A soft cover is wanted for the skids of a small quadcopter, to take the touch of the ground.

Requirements, measured along the skid from its middle:
- It covers a 10 mm tube from 22, where a joint 13.5 across ends, to 115, where an end cap 12 across begins.
- Neither joint nor cap may touch flat ground, also when the cover is squeezed on landing.
- A 3 g landing of 2.8 kg is shared by four covers, about 21 N each.
- It goes on by hand from the tube's end, and stays without glue.
- It adds as little weight as possible, and lives on wet grass.
- Output is 80,000 a year.

Low weight and a soft touch point to foam, and wet grass to one with closed cells, as open cells soak up water and grow heavy. It is moulded to shape in a split mould, round two mandrels that draw out at the ends, so the grooves need no later cutting.

The length is 93, which fills the space between joint and cap, and these two stop it sliding. The bore is 9.2, so the 10 mm tube stretches it by about 9% and it grips without glue.

At 19 across, the wall is 4.9 thick. The joint's underside is 6.75 from the skid's axis, so the foam can be crushed by 2.75 mm before the joint touches; the cap has more room still. How far 21 N squeezes it depends on the foam's grade and is to be tested. Five grooves, 3 wide and 1 deep, lie 15 apart. The outer corners are rounded to 1 mm.

The model, in build123d:

```python
"""Skid sleeve. Origin in its own middle, 68.5 from the skid's middle; z runs along the skid."""

from build123d import *

TEE_BARREL_L = 44
SKID_L = 245
SLEEVE_D, GROOVES, GROOVE_PITCH, GROOVE_W, GROOVE_DEPTH = 19, 5, 15, 3, 1
CAP_L = 9
CAP_FLOOR = 1.5
SLEEVE_BORE = 9.2
CAP_START = SKID_L / 2 + CAP_FLOOR - CAP_L
SLEEVE_L = CAP_START - TEE_BARREL_L / 2

with BuildPart() as sleeve:
    with BuildSketch(Plane.XZ) as section:
        with Locations((SLEEVE_BORE / 2, 0)):
            Rectangle((SLEEVE_D - SLEEVE_BORE) / 2, SLEEVE_L, align=(Align.MIN, Align.CENTER))
        fillet(section.vertices().group_by(Axis.X)[-1], 1)
        with Locations((SLEEVE_D / 2, 0)), GridLocations(0, GROOVE_PITCH, 1, GROOVES):
            Trapezoid(GROOVE_W, GROOVE_DEPTH, 60, rotation=90, align=(Align.CENTER, Align.MIN), mode=Mode.SUBTRACT)
    revolve(axis=Axis.Z)

result = sleeve.part
```
